- Front plate of a closed loudspeaker box inside a television's left side. It carries a woofer and a tweeter.
- Datum: middle of the box's flange; u rearward, v down, w outward.
- Box: flange 234 x 170 mm, corners 18 mm; opening 209 x 145 mm; inside depth 42.5 mm. Pilot holes for 3 mm screws at u = -100, -10, 80 and v = ±80.5.
- Woofer: 85 mm, 38 mm deep, 260 g; basket passes a 75 mm hole; four screws on a 94 mm circle.
- Tweeter: 50 mm, 20 mm deep, 60 g; passes a 40 mm hole; two screws on a 58 mm circle. Both rims are 1.5 mm thick.
- Television's wall: 11 mm outward of the flange at u = -61, 6.3 mm at the rear end. Its sound slots span u = -103 to -35, v = ±70.
- The joint must not rattle at 5 W. 200,000 a year.

Both drivers have to sit behind the slots, so they stand one above the other at u = -61: woofer at v = 28, tweeter at v = -46. Together they fill the slots' height, and their rims stay 6.5 mm apart. The wall is also farther away at that end. Plate, rim and screw head stand 7 mm out, against 11 mm there.

The plate is 3 mm thick, in flame-retardant ABS, injection moulded and parted at its flat face. The openings are 76 and 42 mm, so each basket drops through with a little play.

A 3 mm plate is too thin to hold a tapping screw, so six bosses reach 10 mm into the box behind the driver holes. Six clearance holes at the edge match the flange.

A lip 2.5 mm high fits inside the box's opening with 0.3 mm of play. It locates the plate while the screws go in.

Screws alone would miss the need for no rattle. Bare ABS would lie on bare ABS, and across each end the screws are 161 mm apart, so the plate could buzz and leak air between them. A 2 mm bead of neutral-cure silicone adhesive therefore goes all round the flange, between the opening and the screw holes, where 6.2 mm is free. Its section is 3.1 mm², so spread over that width it fills a gap of up to 0.5 mm, and it bonds the plate to the box without having to be kept pressed. A foam strip would have to be, and across the ends it would bow the 3 mm plate instead. The screws hold the plate while the bead cures, and both drivers can still be taken out from outside.

The part in FreeCAD (millimetres):

```python
"""Left baffle."""

import FreeCAD as App
import Part
from FreeCAD import Vector
from math import cos, radians, sin, tan

THIN = 2.5
RIB = 1.6
DRAFT = 0.7
PLAY = 0.3
PILOT, BOSS, CLEAR = 0.8, 2.1, 1.15  # pilot hole, boss and clearance hole, in screw diameters
BOX_L = 234
BOX_H = 170
FLANGE = 10
BAFFLE_T = 3
WOOFER_AT = (-61, -28)
WOOFER_D = 85
WOOFER_PCD = 94
TWEETER_AT = (-61, 46)
TWEETER_D = 50
TWEETER_PCD = 58
SIDES = (-1, 1)


def slope(angle):
    return tan(radians(angle))


def ring(centre, pcd, angles):
    return [(centre[0] + pcd / 2 * cos(radians(a)), centre[1] + pcd / 2 * sin(radians(a))) for a in angles]


def pins(points, z, d, length, draft=DRAFT):
    """Round posts or holes: d across at height z, narrowing downwards."""
    return [
        Part.makeCone(d / 2, d / 2 - length * slope(draft), length, Vector(x, y, z), Vector(0, 0, -1))
        for x, y in points
    ]


BOX_SCREWS = [(u, t * (BOX_H - FLANGE + 1) / 2) for u in (-100, -10, 80) for t in SIDES]


def driver_screws(side):
    return [(u, side * v) for u, v in ring(WOOFER_AT, WOOFER_PCD, (45, 135, 225, 315)) + ring(TWEETER_AT, TWEETER_PCD, (0, 180))]


def box_plate(z, height, inset=0):
    length, width = BOX_L - 2 * inset, BOX_H - 2 * inset
    plate = Part.makeBox(length, width, height, Vector(-length / 2, -width / 2, z))
    corners = [e for e in plate.Edges if abs(e.tangentAt(e.FirstParameter).z) > 0.9]
    return plate.makeFillet(18 - inset, corners)


side = -1

# locates it in the box
rib = box_plate(-2.5, 2.5, FLANGE + THIN + PLAY).cut(box_plate(-2.5, 2.5, FLANGE + THIN + PLAY + RIB))

# a 2 mm bead of silicone adhesive, laid inside the screw holes, bonds it to the box's flange
baffle = box_plate(0, BAFFLE_T).multiFuse([rib] + pins(driver_screws(side), 0, 3 * BOSS, 10))
baffle = baffle.cut(pins(driver_screws(side), BAFFLE_T, 3 * PILOT, 11.5, 0.5))

openings = [Part.makeCylinder(3 * CLEAR / 2, BAFFLE_T, Vector(x, y, 0)) for x, y in BOX_SCREWS]
for (u, v), d in ((WOOFER_AT, WOOFER_D - 9), (TWEETER_AT, TWEETER_D - 8)):
    openings.append(Part.makeCylinder(d / 2, BAFFLE_T, Vector(u, side * v, 0)))

result = baffle.cut(openings).removeSplitter()
Part.show(result)
```
